- Covers the open seam of a rolled steel cover round an electric drive.
- Datum: the cover's lower edge, on the seam's centre line. The cover is painted, 151 mm high and 189.5 mm in outside radius. The seam is 6.5 mm wide.
- Two band clamps cross the seam. Their screw housings fill the heights from 2.5 to 17.5 mm and from 123.5 to 138.5 mm, and must stay free to tighten.
- The seam opens a little when the clamps are slackened to lift the cover off.
- No load but handling and slight vibration.
- Dry, indoors, 0–40 °C.
- One a machine, 120 a year.

What is wanted is a flap over a slot whose width changes when the clamps are worked. A metal strip fixed on both sides would hold the seam shut; rubber stretches with it. EPDM, 1 mm thick, also bends easily to the cover's 189.5 mm radius.

The strip is 22 mm wide. Over a 6.5 mm seam that leaves 7.75 mm on each side for glue, so no holes are needed in the painted cover.

It runs from 23 to 121 mm above the cover's lower edge, 98 mm in all. The lower clamp housing is then 5.5 mm away and the upper one 2.5 mm, so neither catches the rubber as it is tightened. The lower corners are cut off at a slant.

At 120 a year it is cut from sheet, which needs no mould.

CAD program (CadQuery, mm):

```python
"""Seam strip, bent as it lies on the cover.

The origin is on the cover's axis, level with the strip's lower edge, which is 23 mm above the cover's. +x points to the seam's centre line, z up.
"""

import math
import cadquery as cq

COVER_R = 189.5
SEAM_STRIP_W, SEAM_STRIP_T, SEAM_STRIP_Z = 22, 1, (93, 191)  # Z: heights above the table that the machine stands on; the cover's lower edge is at 70


def polar(r, angle):
    return (r * math.cos(math.radians(angle)), r * math.sin(math.radians(angle)))


def sector(inner, outer, start, end):
    """Part of a ring."""
    middle = (start + end) / 2
    return (
        cq.Workplane("XY")
        .moveTo(*polar(inner, start))
        .threePointArc(polar(inner, middle), polar(inner, end))
        .lineTo(*polar(outer, end))
        .threePointArc(polar(outer, middle), polar(outer, start))
        .close()
    )


def trim(body, *points, reach=15):
    """Cuts a corner off a rolled strip, square to the strip."""
    corner = (
        cq.Workplane("YZ", origin=(COVER_R, 0, 0))
        .polyline(points)
        .close()
        .extrude(reach, both=True)
    )
    return body.cut(corner)


half = math.degrees(SEAM_STRIP_W / 2 / COVER_R)
strip = sector(COVER_R, COVER_R + SEAM_STRIP_T, -half, half).extrude(SEAM_STRIP_Z[1] - SEAM_STRIP_Z[0])
for side in (-1, 1):
    strip = trim(strip, (side * 4, 0), (side * SEAM_STRIP_W, 0), (side * SEAM_STRIP_W, 8))

result = strip
```
